The magnetic ring of a 3200/5 A measuring transformer links one busbar to a secondary of 640 turns, which must give 6.3 V at 50 Hz with little magnetising current. At five times that voltage it must saturate, to protect the meter. The bar is threaded through, so the ring need not open. Centred on the bar, its room is a square band from 115.4 to 125.6 mm across the flats and 22 mm long along the bar. Caps cover its two end faces, and a shuttle winder, whose rollers want a nearly round path, then winds wire over it. Yearly need: 20,000.

Low magnetising current calls for an unbroken path along the grain of the steel. So 0.27 mm grain-oriented strip is wound on a mandrel and its end welded. Annealing at 800 °C then relieves the winding stress, and varnish binds the turns.

A build of 4.2 mm, from 116.4 to 124.8 across the flats, leaves at least 0.4 mm of the band free on each side. With 20 mm strip that is 84 mm² gross and about 81 of steel. The flux density is 6.3 / (4.44 x 50 x 640 x 81e-6) = 0.55 T. Five times the voltage would need 2.7 T, well past the 2 T or so where this steel saturates.

The straight limbs are only 21 mm long, and the inner corners have a radius of 47.7. That keeps the ring nearly round for the rollers while its flats follow the band.

The part in FreeCAD (millimetres):

```python
"""Core."""

import FreeCAD as App
import Part
from FreeCAD import Vector

CORE_FLAT, CORE_R, CORE_BUILD, CORE_WIDE = 21, 47.7, 4.2, 20


def ring_plan(grown):
    """The core seen along the bar, grown inside and out."""
    faces = []
    half = CORE_FLAT / 2
    for radius in (CORE_R + CORE_BUILD + grown, CORE_R - grown):
        side = Part.makeLine(Vector(half + radius, -half, 0), Vector(half + radius, half, 0))
        corner = Part.makeCircle(radius, Vector(half, half, 0), Vector(0, 0, 1), 0, 90)
        edges = []
        for angle in (0, 90, 180, 270):
            for edge in (side, corner):
                edges.append(edge.rotated(Vector(0, 0, 0), Vector(0, 0, 1), angle))
        faces.append(Part.Face(Part.Wire(edges)))
    outer, inner = faces
    return outer.cut(inner)


plan = ring_plan(0).translated(Vector(0, 0, -CORE_WIDE / 2))
result = plan.extrude(Vector(0, 0, CORE_WIDE))
Part.show(result)
```
